Design the piece that joins two sprung landing legs to the belly of a 15 kg unmanned aircraft. Take the middle of its top face as datum. Above it lie two saddles, 96 mm wide and 12 mm long, centred 28 mm ahead and 28 mm behind; four M6 bolts come through them, 24 mm to each side. On each side a leg 62 mm wide lies on a face that slopes down at 45° from a line 62.5 mm out at the level of the top face. Its four M5 screws sit 19 and 43 mm down that slope, 20 mm ahead and behind. A hard landing pushes each wheel up with 430 N, 368 mm from the middle. It works outdoors, and 40 are needed a year.

Bending decides this piece. The saddles' edges lie 48 mm out, so each wheel's lever is 320 mm and the moment is 430 × 320 = 138 N·m. The weakest section runs through two bolt holes: 68 mm less 2 × 6.6 mm, at 7 mm thick, gives 447 mm³ and 308 MPa. Aluminium 6061-T6 would yield near 275 MPa, so I take 7075-T6. That alloy pits more readily in the wet, above all against steel screws, so I don't leave it bare: the yoke is anodised, about 10 µm thick, and sealed, once all its holes are drilled and tapped. About half of the film grows outward, which takes 4 × 5 = 20 µm off the pitch diameter of the M5 threads; a standard 6g screw has 24 µm of clearance there, so it still goes in.

The section is the same from front to back, a flat top with two sloping flanges, so it is milled on end from block. The 68 mm length covers the legs with 3 mm to spare at each edge. Where the flanges meet the top, the inner corners have a 14 mm radius to spread the stress.

The leg screws are tapped straight into the 7 mm flanges, so no nuts are needed underneath. The saddle bolts pass through plain 6.6 mm holes.

The model, in OpenSCAD:

```openscad
// Gear yoke. A flat top under the saddles, and a sloping flange under each leg.
//
// The origin lies 78 above the middle of the top face; x points forward, y left and z up.
// Aluminium 7075-T6, anodised 0.01 thick and sealed after tapping.

$fn = 96;
eps = 0.01;

AXIS_Z = 478;
BRACKET_XS = [148, 28];
GEAR_XS = [BRACKET_XS[1], -BRACKET_XS[1]];
GEAR_BOLT_Y = 24;
YOKE_Z = -78;
YOKE_T = 7;
YOKE_L = 68;
TRACK = 736;
LEG_T = 6;
LEG_SPLAY = 45;
LEG_KNEE = 32;
LEG_L = 385;
LEG_LAP = 50;
LEG_HOLES = [for (x = [-20, 20], s = [12, 36]) [x, LEG_L - s]];
WHEEL_R = 95;
HUB_L = 28;
SPACER_L = 10;
WHEEL_ROOM = HUB_L / 2 + SPACER_L;

LEG_FACE_Y = TRACK / 2 - WHEEL_ROOM;
LEG_FOOT = [0, LEG_FACE_Y, WHEEL_R - AXIS_Z];  // the left leg's origin: on its outer face, at the wheel's axle

// A hole that goes down the z of its place.
module bore(d, depth) {
    translate([0, 0, -depth]) cylinder(d = d, h = depth + eps);
}

// The left leg's outer face: y up the leg from the knee, z outward.
module leg_slope() {
    translate(LEG_FOOT + [0, 0, LEG_KNEE])
        rotate([-LEG_SPLAY, 0, 0])
            rotate([0, 0, 180])
                children();
}

module yoke_holes() {
    for (x = GEAR_XS, side = [-1, 1])
        translate([x, side * GEAR_BOLT_Y, YOKE_Z]) bore(6.6, YOKE_T + 3);
    for (turn = [0, 180], at = LEG_HOLES)
        rotate([0, 0, turn])
            leg_slope()
                translate([at[0], at[1], -LEG_T]) bore(5, YOKE_T + 2);
}

// The y and z of a point s up the leg from the knee, at a depth under its outer face.
function under_leg(s, depth) = [
    LEG_FOOT[1] - s * cos(LEG_SPLAY) - depth * sin(LEG_SPLAY),
    LEG_FOOT[2] + LEG_KNEE + s * sin(LEG_SPLAY) - depth * cos(LEG_SPLAY)
];

function rise(point, z) = [point[0] - (z - point[1]) * tan(LEG_SPLAY), z];

top = under_leg(LEG_L - LEG_LAP, LEG_T);
bottom = under_leg(LEG_L - LEG_LAP, LEG_T + YOKE_T);
half = [rise(top, YOKE_Z), top, bottom, rise(bottom, YOKE_Z - YOKE_T)];

module yoke() {
    // The corners that a milling cutter leaves round.
    offset(r = -14) offset(delta = 14)
        polygon(concat(
            [for (p = half) [-p[0], p[1]]],
            [for (i = [len(half) - 1 : -1 : 0]) half[i]]
        ));
}

difference() {
    rotate([90, 0, 90])
        linear_extrude(height = YOKE_L, center = true)
            yoke();
    yoke_holes();
}
```
